Body of a 50 g folding toy quadcopter; everything else mounts on it. Origin: body's middle at floor level, z up, camera towards -y.
- Four arms on the diagonals: hinge axes level, 25.3 mm out, z 23.1; knuckles 9.9 wide, radius 4.8, swinging 0 to 90° upward on 1.7 x 16 screws. Open, the heel stops 3.0 inside the axis, z 17 to 21.4; folded, the knuckle rests at z 21.4.
- Each arm lifts 0.26 N, 45.4 mm from its hinge, and takes crash knocks.
- Two 0.6 mm leads enter under each hinge.
- Battery 32 x 20 x 8, changed from below through a 48.8 x 21 snap-in door.
- Circuit board underside z 26.3, fixings at x ±7.6, y ±13.6.
- Top shell meets the rim at z 28.2; screws at x ±23.7.
- Camera ball, 10 mm, at y -22.3, z 19.5.
- Switch knob 2.6 x 2.0, y 15.9, travel 2.
- 100,000 a year.

One piece has to hold four hinges true to each other and still leave room for battery and board, so I mould it in ABS with walls of about 1 mm and mostly 1° of draft. The body is 52.4 mm square with its corners cut, and a fork 10.5 mm wide at the axis opens in each corner. The screw passes the near cheek in a 1.9 mm hole and threads into a pilot of about 1.3 mm in the far one. The corners stay solid round these holes and are cored out above them. A rib under each fork carries the heel's stop down to z 17.

The battery bay opens downward and the electronics room upward, so the two mould halves form both. The hinge holes are level and need four side cores. A fifth forms the camera port, which is bevelled left and right so that its core can draw along a diagonal too. Two of the board's posts take screws and two end in pegs.

The part in CadQuery (millimetres):

```python
"""Lower shell."""

import math
import cadquery as cq

WALL = 1.0
DRAFT, SHUT_OFF = 1.0, 3.5  # degrees; the second where the halves of a mould slide onto each other
HINGE_R = 25.3
HINGE_Z = 23.1
DRUM_R, HEEL_R = 4.8, 3.0
HEEL_FOOT = 17  # the heel meets the fork from here up to the shelf
DRUM_TAIL = 1.7  # how far the drum reaches behind the axis
PIVOT_D = 1.7
PIVOT_SEAT = 6.9  # from the arm's middle to the screw's head
PIVOT_BORE, PIVOT_PILOT, PIVOT_SINK, LEAD_IN = 1.9, 1.3, 3.5, 0.4
BODY_HALF, CORNER_R, CORNER_ROUND, HOLLOW = 26.2, 29.6, 1.2, 2.3
WALL_FOOT, WALL_TOP = 19, 28.2
FORK_HALF, FORK_BACK, SHELF_Z = 5.15, HINGE_R - DRUM_R - 0.3, HINGE_Z - DRUM_TAIL
LEAD_NOTCH, LEAD_FLOOR, FORK_RIB, FORK_MOUTH = 2.6, WALL_FOOT + WALL, 2.0, 0.5
BAY_HALF, BAY_FOOT, BAY_ROOM_HALF, BAY_ROOM_END = 11.8, 14, 10.7, 24.9  # bay for an 802030 cell and its plug
BAY_BLEND, BAY_ROUND = 2.5, 0.6
BAY_TOP, POCKET_END, POCKET_ROOF = SHELF_Z, 16.7, 24.1
WELL_X, WELL_HALF, WELL_START, WELL_END = 22, 8.9, 10.3, 14.3  # the roof is open at both ends of the cell
BELLY_Z, BELLY_HALF = 14.8, 15
CAMERA_Z = 19.5
CAMERA_Y = -22.3
CAMERA_TILT = 15
CAMERA_BACK = 1.5
PORT_D, PORT_Y, CHIN_R = 10.2, -23, 6.1
WING_Y = -1.1
WING_H = 3.0
BACKSTOP_X, BACKSTOP_Y, BACKSTOP_TOP = 5.45, -15.9, 22.3  # they take a push on the camera
RAIL_X, RAIL_W, RAIL_L, RAIL_PLAY = 5.15, 1.1, 4, 0.1  # the wings lie on two rails, which keep the camera level and at its tilt
RAIL_SLOPE = CAMERA_TILT + SHUT_OFF  # that of a wing's lower edge
SCREW_L = 4
SCREW_PILOT = 1.1
SCREW_CLEAR = 1.6
BOSS_D = 3.2
TOP_SCREW_X, BOSS_TOP = 23.7, 27.6
DOOR_T = 1.0
DOOR_RIB_X = 23.2
LIP_X = 23.8
LIP_Y = 5.5
LIP_W = 2.4
LIP_TOP = BAY_FOOT + DOOR_T
LATCH_X = 21.3
LATCH_Z = 20.3
LATCH_R = 2.0
LATCH_W = 2 * LIP_Y + LIP_W
NAIL_W = 6.6
NAIL_TOP = 17
BOARD_T, BOARD_Z = 0.8, 26.3
BOARD_POST, BOARD_PEG_D, BOARD_RESTS_X = (7.6, 13.6), 1.4, (-9.5, 15)  # two posts take screws and two end in pegs
SWITCH_Y = 15.9
KNOB = (2.6, 2.0)
KNOB_PLAY = 0.4
SLIDE_SWITCH_TRAVEL = 2  # travel from one position to the next


def lean(height, angle=DRAFT):
    return height * math.tan(math.radians(angle))


def drafted(plan, start, end, angle=DRAFT):
    """The plan as it is at height start, narrowing by the draft on its way up or down to end."""
    part = plan.extrude(abs(end - start), taper=angle)
    if end < start:
        part = part.mirror("XY")
    return part.translate((0, 0, start))


def block(length, width, start, end, at=(0, 0), angle=DRAFT):
    """A drafted rectangular block."""
    return drafted(cq.Workplane().center(*at).rect(length, width), start, end, angle)


def post(diameter, start, end, at=(0, 0), angle=DRAFT):
    """A drafted round post or core pin."""
    height = abs(end - start)
    return cq.Workplane(
        obj=cq.Solid.makeCone(
            diameter / 2,
            diameter / 2 - lean(height, angle),
            height,
            cq.Vector(at[0], at[1], start),
            cq.Vector(0, 0, 1 if end > start else -1),
        )
    )


def slab(points, half, plane="XZ"):
    """A polygon drawn on an upright plane and carried half to each side."""
    return cq.Workplane(plane).polyline(points).close().extrude(half, both=True)


def prism(points, start, end, angle=DRAFT):
    """A drafted polygon; its corners run anticlockwise."""
    return drafted(cq.Workplane().polyline(points).close(), start, end, angle)


def rod(diameter, x, z, y0, y1, angle=0):
    """A cylinder along y, or a core pin that narrows towards +y."""
    plane = cq.Plane(origin=(x, y0, z), xDir=(1, 0, 0), normal=(0, 1, 0))
    return cq.Workplane(plane).circle(diameter / 2).extrude(y1 - y0, taper=angle)


def at_corners(part, radius=0):
    """The part at each of the four corners, that far out along the diagonals."""
    shape = part.val()
    return cq.Workplane().polarArray(radius, 45, 360, 4).eachpoint(lambda place: shape.moved(place))


def heel_x(z):
    """The heel leans with the fork's stop, so that the two meet over their whole height."""
    return HINGE_R - HEEL_R - lean(HINGE_Z - z)


WALL_HALF = CORNER_R * math.sqrt(2) - BODY_HALF
HOLLOW_R = (WALL_HALF**2 + HOLLOW**2) / (2 * HOLLOW)
FORK_STOP = heel_x(WALL_TOP + 1) - 0.02


def body_walls(inset, corner, fork_back):
    """The square with cut corners, hollow front and rear and four forks, drafted down from the rim."""
    top, foot = WALL_TOP + inset, 12
    inset -= lean(inset)
    grown = lean(top - foot + 1)
    part = block(2 * (BODY_HALF - inset), 2 * (BODY_HALF - inset), top, foot)
    for side in (1, -1):
        part = part.cut(post(2 * (HOLLOW_R + inset + grown), foot - 1, top + 1, (0, side * (BODY_HALF - HOLLOW + HOLLOW_R))))
    part = part.intersect(block(2 * corner, 2 * corner, top, foot).rotate((0, 0, 0), (0, 0, 1), 45))
    if not inset:
        part = part.edges().filter(lambda e: e.BoundingBox().zlen > 1).fillet(CORNER_ROUND)
    fork = block(20 + 2 * grown, 2 * (FORK_HALF + 1.15 * inset + grown), foot - 1, top + 1)
    part = part.cut(at_corners(fork, fork_back + 10))
    if not inset:
        mouth = [(corner + run, FORK_HALF + FORK_MOUTH + run + grown * math.sqrt(2)) for run in (-1.2, 1)]
        part = part.cut(at_corners(prism([*[(x, -y) for x, y in mouth], *reversed(mouth)], foot - 1, top + 1)))
    return part


def belly(inset):
    """What lies above the floor: the front part sags to the chin round the camera."""
    edge = WALL_FOOT + inset + 0.1
    front = cq.Workplane("XZ", origin=(0, 0.5 - BAY_HALF, 0))
    sag = (
        front.moveTo(-BELLY_HALF, edge)
        .threePointArc((0, BELLY_Z + inset), (BELLY_HALF, edge))
        .lineTo(BELLY_HALF, WALL_TOP)
        .lineTo(-BELLY_HALF, WALL_TOP)
        .close()
        .extrude(18)
    )
    chin = (
        cq.Workplane("XZ", origin=(0, 0.5 - BAY_HALF, CAMERA_Z))
        .circle(PORT_D / 2 + 0.05 if inset else CHIN_R)
        .extrude(18)
    )
    return (
        cq.Workplane(origin=(0, 0, WALL_FOOT + inset))
        .box(60, 60, 15, centered=(True, True, False))
        .union(sag.union(chin))
    )


def shell_outside():
    side = [(BAY_HALF, BAY_FOOT), (BAY_HALF + lean(WALL_FOOT - BAY_FOOT), WALL_FOOT), (BELLY_HALF, WALL_FOOT), (BELLY_HALF, WALL_FOOT + 0.5)]
    bay = (
        slab([*side, *[(-y, z) for y, z in reversed(side)]], 30, "YZ")
        .edges("|X")
        .filter(lambda e: abs(e.Center().z - WALL_FOOT) < 0.01 and abs(e.Center().y) < BELLY_HALF - 1)
        .fillet(BAY_BLEND)
        .edges("|X and <Z")
        .fillet(BAY_ROUND)
    )
    # A rib under each fork is the stop that the heel of the open arm bears on
    rib = block(2 * FORK_RIB + 0.8, 2 * FORK_HALF + 3, WALL_FOOT + 0.5, HEEL_FOOT, angle=8)
    return (
        belly(0)
        .union(bay)
        .union(at_corners(rib, HINGE_R - HEEL_R))
        .intersect(body_walls(0, CORNER_R - 0.1, FORK_STOP))
    )


LIPS = [(sx * (LIP_X + 1), sy * LIP_Y) for sx in (1, -1) for sy in (1, -1)]
BOARD_POSTS = [(sx * BOARD_POST[0], sy * BOARD_POST[1]) for sx, sy in ((1, 1), (-1, -1), (-1, 1), (1, -1))]
BOARD_SCREWS = BOARD_POSTS[:2]


def lip_windows():
    """The ways of the core down to the tops of the lips."""
    top = BAY_TOP + 0.1
    grown = 0.05 + lean(top - LIP_TOP, SHUT_OFF)
    part = cq.Workplane()
    for place in LIPS:
        part = part.union(block(2 + 2 * grown, LIP_W + 2 * grown, top, LIP_TOP, place, SHUT_OFF))
    return part.intersect(block(2 * (BAY_ROOM_END + 0.1), 30, top, LIP_TOP, angle=0.6))


def fork_pocket():
    """The pocket over a fork's shelf, and the notch for the leads."""
    top = WALL_TOP + 1
    return (
        block(4, 2 * FORK_HALF + 0.4, top, SHELF_Z, (FORK_BACK + 1.88, 0), 0.6)
        .union(block(6, LEAD_NOTCH + 0.3, top, LEAD_FLOOR, (FORK_BACK + 1, 0)))
        .intersect(slab([(0, LEAD_FLOOR), (FORK_STOP, LEAD_FLOOR), (FORK_STOP + lean(top - LEAD_FLOOR, SHUT_OFF), top), (0, top)], 8))
    )


def backstop(side):
    """Stands before a front post of the board; a wing of the camera ball slides past its flank and springs out."""
    x, y = BOARD_POST
    plan = [(BACKSTOP_X - 0.1, BACKSTOP_Y - 0.1), (BACKSTOP_X - 0.1, BACKSTOP_Y + 0.9), (x - 0.8, 0.4 - y), (x + 0.3, 0.4 - y), (x - 0.5, BACKSTOP_Y - 0.1)]
    return prism([(side * px, py) for px, py in plan[::-side]], BAY_FOOT, BACKSTOP_TOP)


def wing_rail(side):
    """Rises from the floor to a backstop; a wing of the camera ball slides in on it and stays there, so that the ball can neither roll nor tip."""
    root = (CAMERA * cq.Location((0, WING_Y - WING_H / 2 - RAIL_PLAY, -CAMERA_BACK))).toTuple()[0]
    slope = math.radians(RAIL_SLOPE)
    above = cq.Workplane(cq.Plane(origin=root, xDir=(1, 0, 0), normal=(0, -math.sin(slope), math.cos(slope)))).rect(40, 40).extrude(20)
    return block(RAIL_W, RAIL_L, BAY_FOOT, BACKSTOP_TOP, (side * RAIL_X, BACKSTOP_Y + 0.4 - RAIL_L / 2)).cut(above)


def board_post(place, screw):
    """Carries the flight board, and is tied to the bay's wall."""
    x, y = place
    across = BOSS_D if screw else BOSS_D - 0.8
    part = post(across + 2 * lean(BOARD_Z - BAY_FOOT, 0.6), BAY_FOOT, BOARD_Z, place, 0.6).union(
        block(across - 0.8, 3, BAY_FOOT, POCKET_ROOF, (x, y - math.copysign(1.5, y)), 0.6)
    )
    if screw:
        return part.cut(post(SCREW_PILOT + 0.06, BOARD_Z + 0.1, BOARD_Z - SCREW_L - 1, place, 0.5)).cut(
            post(SCREW_CLEAR + 0.2, BOARD_Z + 0.1, BOARD_Z - 0.3, place, 45)
        )
    return part.union(post(BOARD_PEG_D + 0.02, BOARD_Z - 0.1, BOARD_Z + BOARD_T + 0.6, place)).edges(">Z").chamfer(0.3)


def shell_room():
    """The room for the electrics, open at the top."""
    # The corners are solid round the hinge screws and cored above them
    room = body_walls(WALL, CORNER_R - 0.2 - WALL, FORK_BACK - WALL - 0.1)
    for side, hole in ((-1, PIVOT_SINK + 0.1), (1, PIVOT_D)):
        solid = block(10, 20, 12, HINGE_Z + hole / 2 + WALL, (5 - hole / 2 - WALL - lean(HINGE_Z - 12), side * 10))
        room = room.cut(at_corners(solid, HINGE_R))
    room = room.intersect(belly(WALL))
    for side in (1, -1):
        room = room.cut(backstop(side))
    for side in (1, -1):
        room = room.cut(wing_rail(side))
    for place in BOARD_POSTS:
        room = room.cut(board_post(place, place in BOARD_SCREWS))
    for x in BOARD_RESTS_X:
        room = room.cut(block(WALL, 6, POCKET_ROOF, BOARD_Z, (x, 0)))
    # Battery bay and its pocket
    room = room.cut(block(60, 2 * (BAY_ROOM_HALF + WALL + 0.05), 12, BAY_TOP))
    for side in (1, -1):
        room = room.cut(block(4, 2 * (BAY_ROOM_HALF + WALL + 0.6), 12, BAY_TOP, (side * FORK_BACK, 0)))
    room = room.cut(block(2 * (POCKET_END + WALL), 2 * (BAY_ROOM_HALF + WALL - 0.15), BAY_TOP - 1, POCKET_ROOF + WALL))
    for side in (1, -1):
        room = (
            room.cut(post(BOSS_D + 0.25, BAY_TOP - 1, BOSS_TOP, (side * TOP_SCREW_X, 0)))
            .cut(block(3, BOSS_D - 0.5, BAY_TOP - 1, BOSS_TOP, (side * (TOP_SCREW_X + 1.5), 0)))
            .union(post(SCREW_PILOT + 0.04, BOSS_TOP + 0.1, BOSS_TOP - SCREW_L + 0.3, (side * TOP_SCREW_X, 0), 0.5))
        )
    return room.union(at_corners(fork_pocket())).union(lip_windows())


def wells():
    """Openings in the bay's roof: for the latch's bow, for the battery's leads, and to save weight."""
    under = BAY_TOP - WALL - 0.1
    mouth = [(-POCKET_END + 0.2, WELL_HALF - 0.1), (-POCKET_END - 1.4, WELL_HALF - 0.1), (-POCKET_END - 3, BAY_ROOM_HALF - 0.3), (-WELL_X, BAY_ROOM_HALF - 0.3)]
    reach = POCKET_END + WALL + 0.3 - WELL_START
    return (
        block(2 * LATCH_R + 1.2, LATCH_W + 1, under, LATCH_Z + LATCH_R + 0.5, (LATCH_X, 0), SHUT_OFF)
        .union(prism([*mouth, *[(x, -y) for x, y in reversed(mouth)]], under, BAY_TOP + 0.05, SHUT_OFF))
        .union(block(reach, 2 * WELL_HALF, under, POCKET_ROOF + WALL + 0.1, (-WELL_START - reach / 2, 0), SHUT_OFF))
        .union(block(WELL_END - WELL_START, 2 * WELL_HALF, POCKET_ROOF - 0.1, POCKET_ROOF + WALL + 0.1, ((WELL_START + WELL_END) / 2, 0), SHUT_OFF))
    )


def lip(place):
    """Holds the door; its lower edges lead the barb and the door in."""
    return block(2, LIP_W, LIP_TOP, BAY_FOOT, place).edges("<Z").chamfer(0.3)


def bay_room():
    """The battery's room, open at the bottom."""
    room = (
        block(2 * BAY_ROOM_END, 2 * BAY_ROOM_HALF, BAY_FOOT - 1, BAY_TOP - WALL, angle=0.6)
        .union(block(2 * POCKET_END, 2 * BAY_ROOM_HALF - 0.3, BAY_TOP - WALL - 0.1, POCKET_ROOF, angle=0.6))
        .union(wells())
        .union(block(4, NAIL_W, BAY_FOOT - 1, NAIL_TOP, (BAY_ROOM_END + 1, 0), SHUT_OFF))
    )
    # Lips that hold the door, and ribs that it shuts against
    for place in LIPS:
        room = room.cut(lip(place))
    for sx in (1, -1):
        for sy in (1, -1):
            room = room.cut(block(WALL, 2.4, BAY_TOP, LIP_TOP, (sx * DOOR_RIB_X, sy * BAY_ROOM_HALF), 0.6))
    return room


def pivot_holes(reach=15):
    """Counterbore, bearing and pilot of one hinge screw."""
    return (
        rod(PIVOT_SINK + 2 * lean(reach - PIVOT_SEAT, 0.6), HINGE_R, HINGE_Z, -reach, -PIVOT_SEAT, 0.6)
        .union(rod(PIVOT_BORE, HINGE_R, HINGE_Z, -PIVOT_SEAT, FORK_HALF + 0.2))
        .union(rod(PIVOT_BORE, HINGE_R, HINGE_Z, FORK_HALF + 0.2, FORK_HALF + 0.2 + LEAD_IN, 40))
        .union(rod(PIVOT_PILOT + 0.05, HINGE_R, HINGE_Z, FORK_HALF, 14, 0.6))
    )


def port():
    """Round inside, and bevelled at left and right: its side core draws along the diagonal, as those of the hinges do."""
    return (
        cq.Workplane("XZ", origin=(0, CAMERA_Y, CAMERA_Z))
        .slot2D(PORT_D + 2 * 0.01, PORT_D)
        .workplane(offset=CAMERA_Y - PORT_Y)
        .slot2D(PORT_D + 2 * 0.01, PORT_D)
        .workplane(offset=2)
        .slot2D(PORT_D + 2 * 2.05, PORT_D)
        .loft(ruled=True)
    )


CAMERA = cq.Location((0, CAMERA_Y, CAMERA_Z), (1, 0, 0), 90 + CAMERA_TILT)

# Slot for the switch's knob
knob_slot = cq.Workplane(origin=(0, SWITCH_Y, WALL_FOOT + WALL / 2)).box(
    KNOB[0] + SLIDE_SWITCH_TRAVEL + 2 * KNOB_PLAY, KNOB[1] + 2 * KNOB_PLAY, 2 * WALL
)

result = (
    shell_outside()
    .cut(shell_room())
    .cut(bay_room())
    .cut(at_corners(pivot_holes()))
    .cut(port())
    .cut(knob_slot)
)
```
